An optical encoder reads a glass disc at the rear end of a motor's shaft. This part carries the disc, and a ring magnet for counting turns, true to the shaft at 3,000 rpm and about 100 °C.

Datum: the shaft's end face, z outward.
- Shaft: a 12 mm bore, 6 deep, with an M4 thread below it. A 2 mm dowel at radius 10.4 stands 3.5 out and fixes the angle.
- A shim, 12 x 18 and 0.5 thick, lies on the end face.
- Glass disc: 48 outside, 16 bore, 1 thick, its near face at z 11.2. Glass must not be stressed as metal grows.
- Magnet: 18 outside, 10 bore, 1.5 thick, lying on the disc.
- A circuit board from z 14.4, with a 6 x 6 grating under it at radius 19.5, its near face at z 12.7; a fixed plate with a 28 bore around the part.

It must come off again without prying near the glass. 6,000 a year.

Any play at the shaft becomes an angle error, so the pilot is ground to 12.015 and pressed into the 12 bore. It is 5 long and stops short of the bore's floor.

The material is 303 stainless: it machines freely, doesn't rust, and barely disturbs the magnet. The pilot is ground after turning, so the disc seat doesn't share its axis exactly; the disc's track is centred on the pilot itself, within 0.003.

The body is 26 across, inside the 28 bore. The disc's seat is 15.6, which leaves 0.2 all round for an elastic bond. Steel and glass can then grow apart, and the disc can be centred before the bond cures. The magnet sits on a 9.8 step above.

An M4 screw holds the part down, its head sunk in a counterbore below the top at z 13.7. The hole it passes through is tapped M5, so a larger screw jacks the part out. A 2.1 hole, 4 deep, takes the dowel.

The model, in FreeCAD:

```python
"""Encoder stub. Its ground pilot sits without play in the shaft. The disc's zero and the magnet's north are bonded in line with the dowel's hole. Here z = 0 lies 5 outward of the shaft's end face."""

import math
import FreeCAD as App
import Part
from FreeCAD import Vector

LEAD_IN = 0.5
HOUSING_AT = 112
SEAT_TOP = 95
CAP_AT = HOUSING_AT + SEAT_TOP
SHAFT_END = 202
STUB_PILOT = (12, 6)
STUB_DOWEL = (2, 8)
STUB_DOWEL_R = 10.4
STUB_SHIM = 0.5  # chosen at assembly, to set 0.5 between code disc and grating
STUB_D = 26
CODE_DISC = (48, 16, 1)
CODE_DISC_Z = 6.2
DISC_BOND = 0.2  # elastic adhesive all round the bore; before it is cured, the track is centred on the stub's pilot within 0.003
TURN_MAGNET, STUB_HEAD_Z = (18, 10, 1.5), 4.2


def slope(length, angle):
    return length * math.tan(math.radians(angle))


def profile(points):
    """Half a section, as (radius, z), to revolve about z."""
    corners = [Vector(r, 0, z) for r, z in points]
    return Part.Face(Part.makePolygon(corners + corners[:1]))


def tip_depth(d, depth):
    return round(depth + slope(d / 2, 31), 2)


def drilled(d, depth):
    """What a blind hole takes away, from z = 0 downward, with the drill's 118 degree point."""
    section = profile([(0, 0), (d / 2, 0), (d / 2, -depth), (0, -tip_depth(d, depth))])
    return section.revolve(Vector(0, 0, 0), Vector(0, 0, 1), 360)


def journal(d, start, end, first=0.0, last=0.0):
    """One diameter of the part, with a chamfer at either end."""
    return list(dict.fromkeys([(d / 2 - first, start), (d / 2, start + first), (d / 2, end - last), (d / 2 - last, end)]))


STUB_FOOT, MAGNET_Z = SHAFT_END + STUB_SHIM - CAP_AT, CODE_DISC_Z + CODE_DISC[2]
STUB_TOP, STUB_HOLE, STUB_HEAD_HOLE = MAGNET_Z + TURN_MAGNET[2], 5, 7.6  # the hole is tapped M5, to jack the stub out
STUB_TIGHT, STUB_DOWEL_HOLE = 0.015, (STUB_DOWEL[0] + 0.1, 4)
STUB_PILOT_END = [*journal(STUB_PILOT[0] + STUB_TIGHT, STUB_FOOT - STUB_PILOT[1] + 1, STUB_FOOT, LEAD_IN), (STUB_D / 2, STUB_FOOT)]
STUB_DISC_END = [(STUB_D / 2, CODE_DISC_Z), *journal(CODE_DISC[1] - 2 * DISC_BOND, CODE_DISC_Z, MAGNET_Z, last=0.2), *journal(TURN_MAGNET[1] - DISC_BOND, MAGNET_Z, STUB_TOP, last=0.3)]

stub_end = STUB_PILOT_END[0][1]
stub = profile([(0, stub_end), *STUB_PILOT_END, *STUB_DISC_END, (0, STUB_TOP)]).revolve(Vector(0, 0, 0), Vector(0, 0, 1), 360)
stub = stub.cut(Part.makeCylinder(STUB_HOLE / 2, STUB_TOP - stub_end + 2, Vector(0, 0, stub_end - 1)))
stub = stub.cut(Part.makeCylinder(STUB_HEAD_HOLE / 2, STUB_TOP - STUB_HEAD_Z + 1, Vector(0, 0, STUB_HEAD_Z)))

dowel_hole = drilled(*STUB_DOWEL_HOLE)
dowel_hole.Placement = App.Placement(Vector(STUB_DOWEL_R, 0, STUB_FOOT), App.Rotation(Vector(1, 0, 0), 180))
stub = stub.cut(dowel_hole)

result = stub
Part.show(result)
```
